- Carries landing loads from a metal landing-gear clamp, through a drone's plastic belly, up to its frame plate.
- Datum: the belly's outer face, where the clamp's flat top bears. An M4 screw comes up through the clamp and reaches 9.5 mm past the datum.
- The belly is 1.6 mm thick, with an 8.5 mm hole. It must not be squeezed by the load.
- The frame plate's underside is 57.1 mm above the datum. An M4 screw comes down through it and reaches 8.1 mm below that face.
- A fuel tank surrounds the post, with a slot 17 mm wide. The tank shifts by up to 1.5 mm as it swells.
- A 3 g landing bends each post with about 6 N·m (estimate).
- Damp, with petrol vapour.
- 320 a year.

Bending sets the section, and the tank slot limits it. I turn the post from 3/8 inch hexagon bar in 6061-T6. It measures 11.0 mm over the corners, which leaves 3 mm a side in the slot, and its flats take a spanner.

The lower 1.6 mm is an 8 mm spigot. It passes through the belly and meets the clamp, so metal bears on metal and the plastic is not crushed.

The spigot is the weakest section. With its M4 bore it has 47 mm³, so 6 N·m gives 127 MPa. The screw's preload may bring this to about 210 MPa, against 276 MPa yield. That figure needs a test.

Both ends are threaded M4 for 11 mm and drilled to 14 mm, which takes either screw without bottoming.

The part in CadQuery (millimetres):

```python
"""Gear post."""

import math
import cadquery as cq

PITCH = {3: 0.5, 4: 0.7, 5: 0.8, 6: 1}
ARM_Z = 518
SHELL_WALL = 1.6
HULL = [(-76, 141, 173, 34), (-74, 144.5, 176.5, 37), (-68, 147, 180, 40), (-55, 149, 183, 43), (-42, 151, 194, 54), (-30, 153.5, 215, 76),
        (-16, 156, 230, 96), (0, 158, 235, 104), (16, 156, 229, 98), (32, 154, 214, 80), (48, 152, 194, 56), (62, 150, 180, 42),
        (76, 148, 175, 37), (83, 146, 173, 35), (86, 141, 168, 30)]  # height over the arms, half width, half length, corner
BELLY_Z = ARM_Z + HULL[0][0]
LOWER_T = 1.9
PLATE_GAP = 34
LOWER_Z = ARM_Z - PLATE_GAP / 2
UNDER_Z = LOWER_Z - LOWER_T
GEAR_POST_AF = 9.525
POST_SPIGOT = 8

GEAR_POST = (GEAR_POST_AF, UNDER_Z - BELLY_Z, 4, SHELL_WALL)
POST_THREAD, POST_DRILL = 11, 14


def post(af, length, d, spigot=0):
    part = cq.Workplane("XY", origin=(0, 0, spigot)).polygon(6, af / math.cos(math.pi / 6)).extrude(length - spigot)
    if spigot:
        part = part.union(cq.Workplane("XY").circle(POST_SPIGOT / 2).extrude(spigot))
    core = (d - PITCH[d]) / 2
    bore = (
        cq.Workplane("XZ")
        .polyline([(0, 0), (d / 2, 0), (d / 2, POST_THREAD), (core, POST_THREAD), (core, POST_DRILL), (0, POST_DRILL + 0.6 * core)])
        .close()
        .revolve(360, (0, 0, 0), (0, 1, 0))
    )
    top_bore = bore.rotate((0, 0, 0), (1, 0, 0), 180).translate((0, 0, length))
    return part.cut(bore).cut(top_bore)


result = post(*GEAR_POST)
```
